What touches the panel on a robot's vacuum gripper is this part: it seals a flat carrier plate against stamped sheet metal. Positions are from the plate's middle.

- Plate: 120 x 320 mm, corners rounded by 4 mm.
- Fourteen suction openings, M5, at x = ±22 and y = 0, ±44, ±88, ±132. Each has its own valve and must stay sealed from its neighbours.
- Ten M4 countersunk screws hold the plate, at x = ±51 and y = 0, ±75, ±150. They must be reachable with this part in place, so that a worn one is changed together with its plate.
- At 60 kPa below atmosphere it must hold at least 400 N.
- Panels have holes and pressed beads a few millimetres high, and may be oily. They must not be scratched.
- It wears out; 800 a year for new machines, plus spares.

Only something soft seals over beads without marking the panel, so this is foam, 25 mm thick, cut from sheet to the plate's outline. It must be closed-cell, or air would pass through it from cell to cell, and of a rubber that withstands oil, such as nitrile.

The force sets the cells. 400 N / 0.06 MPa / 14 = 476 mm² each, and Ø27 gives 573 mm², or 481 N in all. Between neighbours along the pad 17 mm of foam remain, and 24.5 mm to the long edge. A small hole in the panel therefore costs one or two cells, not the whole pad. That loss is why the cells are larger than fourteen would need: with two lost, Ø26 cells would hold only 382 N, 18 N too little, while twelve of Ø27 hold 412 N.

Ten Ø9 holes over the screws let a driver and the M4 heads through. They keep 11 mm away from the nearest cells, so they don't break the seal. How well the foam closes over beads is to be tested on real panels.

CAD program (build123d, mm):

```python
"""Foam face."""

import math
from typing import NamedTuple
from build123d import *

X, Y, Z, O = Vector(1, 0, 0), Vector(0, 1, 0), Vector(0, 0, 1), Vector(0, 0, 0)


class Bolts(NamedTuple):
    """Screws through a joint face. way: toward the heads; grip: what they clamp; sunk: the counterbore above it."""
    points: list
    way: Vector
    size: int
    length: float
    grip: float
    sunk: float = 0
    washer: float = 0

    @property
    def thread(self):
        return math.ceil(self.length - self.grip - self.washer + 2 * PITCH[self.size])

    def at(self, frame):
        way = (frame * Pos(self.way)).position - frame.position
        return self._replace(points=[(frame * Pos(p)).position for p in self.points], way=way)


def grid(xs, ys, zs):
    return [Vector(x, y, z) for x in xs for y in ys for z in zs]


def face_plane(at, way):
    return Plane(at, x_dir=Y if abs(way.X) > 0.5 else X, z_dir=way)


PITCH = {3: 0.5, 4: 0.7, 5: 0.8, 6: 1, 8: 1.25, 10: 1.5, 12: 1.75, 16: 2}
PAD, PAD_CORNER, PAD_PLATE, FOAM, COUNTERSINK = (120, 320, 40), 4, 4.76, 25, 9
PAD_PLATE_SCREWS = Bolts(grid((-51, 51), (-150, -75, 0, 75, 150), (-PAD[2],)), -Z, 4, 12, PAD_PLATE)
PAD_CELLS = grid((-22, 22), range(-132, 133, 44), (0,))
CELL_D = 27  # twelve cells still hold 400 N at -60 kPa


def outline(corners, on=Plane.XY):
    """A polygon; a third number rounds that corner."""
    with BuildSketch() as sketch:
        Polygon(*[c[:2] for c in corners], align=None)
        for u, v, *radius in corners:
            if radius:
                fillet(sketch.vertices().sort_by_distance((u, v, 0))[0], radius[0])
    return on * sketch.face()


def box_corners(width, height, radius, u=0, v=0):
    return [(u + a * width / 2, v + b * height / 2, radius) for a, b in ((1, -1), (1, 1), (-1, 1), (-1, -1))]


def turned(profile, at=O, way=Z, mode=Mode.ADD):
    """Revolves (radius, height) points about way, at one point or at each of a list."""
    with BuildPart() as round_part:
        revolve(outline(profile, Plane.XZ), Axis.Z)
    with Locations(*[face_plane(p, way) for p in (at if isinstance(at, list) else [at])]):
        add(round_part.part, mode=mode)


def tube(bore, outside, start, end, at=O, way=Z, mode=Mode.ADD):
    turned([(bore / 2, start), (outside / 2, start), (outside / 2, end), (bore / 2, end)], at, way, mode)


def block(size, at=O, radius=0, way=Z, mode=Mode.ADD):
    """A block that stands on "at", with its upright edges rounded."""
    corners = [c if radius else c[:2] for c in box_corners(size[0], size[1], radius)]
    extrude(outline(corners, face_plane(at, way)), size[2], dir=way, mode=mode)


with BuildPart() as foam:
    block((*PAD[:2], FOAM), radius=PAD_CORNER)
    tube(0, CELL_D, 0, FOAM, PAD_CELLS, mode=Mode.SUBTRACT)
    tube(0, COUNTERSINK, PAD[2], PAD[2] + FOAM, PAD_PLATE_SCREWS.points, mode=Mode.SUBTRACT)  # a worn face comes off with its plate

result = foam.part
```
